Hundreds of times a day a finger presses this key on the back of a handheld dispenser, once for each dose, and it should click at 5 N or less anywhere along its top. With the switch's centre on the board's face as datum, the switch is 2.5 mm high (1.6 N, at most 0.4 mm of push); the housing's inner face lies 4.2 mm above the board and its outer face 6 mm, with an opening 26.6 × 12.6 mm centred on the switch; bearing slots 3.4 mm wide, 5.7 to 6.9 mm either side of the centre line, lie 37.5 mm along, 1.7 mm above the board, which closes them. A return spring (3.8 mm outside, 3.2 inside, 12 free, 0.27 N/mm) stands on the board at 8 mm, and 4.2 mm screw bosses on the centre line at 16 and −17.3 mm; 8,000 keys are made a year.

A long lever evens out the force. With the hinge 37.5 mm from the switch, about 2.6 N over the switch becomes 2 N at the far end and 4 N at the hinge end.

PC-ABS is moulded as a hollow cap, 26 × 12 mm with 1.3 mm walls, which leaves 0.3 mm of play in the opening and stands 3 mm proud. Two arms, 3 × 2.2 mm, run past the screw boss to 3.2 mm pivots, which the board keeps in their slots.

At the other end a lip reaches 1.5 mm under the housing and stops the key at rest. A 1.8 mm stem ends 0.3 above the switch. Two feet under the side walls land on the board after 0.7 mm, so the switch is pushed only 0.4 and the board takes a hard press. The spring fits over a 2.6 mm post and is held at 7.7 mm, which gives 1.2 N of return force.

CAD program (CadQuery, mm):

```python
"""Step key. The switch's centre on the board's face lies at (67.5, 37, 0); X runs toward the hinge, Y out through the housing, Z across.
Hinged far beyond its end, so that it feels alike along its length. Two feet beside the switch land on the board and take the finger's force."""

import math
import cadquery as cq

DEPTH = 43
WALL, DRAFT, RIB_DRAFT = 1.8, 1, 0.6
SIDES = (1, -1)
SWITCH_H = 2.5
KEY_GAP = 0.3
STEP_X, STEP_L, STEP_PROUD = 67.5, 26, 3
STEP_W, STEP_WALL, STEP_PIVOT, STEP_PIN, STEP_STEM, STEP_LIP, STEP_SPRING_X = 12, 1.3, (105, 38.7), 3.2, 1.8, 52.7, 75.5
STEP_ARM_Z, STEP_ARM_W, STEP_FOOT, STEP_PUSH = 3.9, 3, 3, 0.4  # the switch's rubber button takes what is pushed past its travel
STRIP_Y = 37


def tan(degrees):
    return math.tan(math.radians(degrees))


def level(y, way=1):
    """The plane at that depth, looking to the back (1) or the front (-1)."""
    return cq.Plane(origin=(0, y, 0), xDir=(1, 0, 0), normal=(0, way, 0))


STEP_SWING = math.degrees((KEY_GAP + STEP_PUSH) / (STEP_PIVOT[0] - STEP_X + STEP_STEM / 2))


def rib(x0, x1, z, width, tip, root, draft=RIB_DRAFT):
    """A block along Y that has its sizes at the tip and grows toward its root."""
    high = abs(root - tip)
    grow = high * tan(draft)
    return (
        cq.Workplane(level(root, 1 if tip > root else -1))
        .center((x0 + x1) / 2, 0)
        .rect(x1 - x0 + 2 * grow, width + 2 * grow)
        .extrude(high, taper=draft)
        .translate((0, 0, z))
    )


def post(x, z, d, tip, root, draft=RIB_DRAFT):
    """The same, round."""
    high = abs(root - tip)
    cone = cq.Solid.makeCone(
        d / 2, d / 2 + high * tan(draft), high, cq.Vector(x, tip, z), cq.Vector(0, root - tip, 0)
    )
    return cq.Workplane(obj=cone)


def outline(inset=0):
    """The key's rounded outline, or one that lies inside it."""
    return (
        cq.Sketch()
        .push([(STEP_X, 0)])
        .rect(STEP_L - 2 * inset, STEP_W - 2 * inset)
        .reset()
        .vertices()
        .fillet(2 - inset)
    )


pivot_x, y = STEP_PIVOT
top = DEPTH + STEP_PROUD
key = (
    cq.Workplane(level(y))
    .placeSketch(outline())
    .extrude(top - y, taper=DRAFT)
    .faces(">Y")
    .edges()
    .fillet(1)
)

# lip and hinge arms
key = key.union(rib(STEP_LIP, STEP_X, 0, 5, DEPTH - WALL, y))
for s in SIDES:
    key = key.union(rib(STEP_X, pivot_x + 1, s * STEP_ARM_Z, STEP_ARM_W, y + 2.2, y, 0))

hollow = cq.Workplane(level(y)).placeSketch(outline(STEP_WALL)).extrude(top - y - STEP_WALL, taper=DRAFT)
key = key.cut(hollow)

# hinge pins and feet
sole = STRIP_Y + (pivot_x - STEP_X + STEP_FOOT / 2) * tan(STEP_SWING)
for s in SIDES:
    pin = cq.Workplane("XY", origin=(pivot_x, y, s * (STEP_ARM_Z + 0.9))).cylinder(STEP_ARM_W + 1.6, STEP_PIN / 2)
    foot = rib(
        STEP_X - STEP_FOOT / 2, STEP_X + STEP_FOOT / 2, s * (STEP_W - STEP_WALL) / 2, STEP_WALL - 0.1, sole, y
    )
    key = key.union(pin).union(foot)

# switch stem and spring post
key = key.union(post(STEP_X, 0, STEP_STEM, STRIP_Y + SWITCH_H + KEY_GAP, top - 1))
key = key.union(post(STEP_SPRING_X, 0, 2.6, y + 1, top - 1))

result = key
```
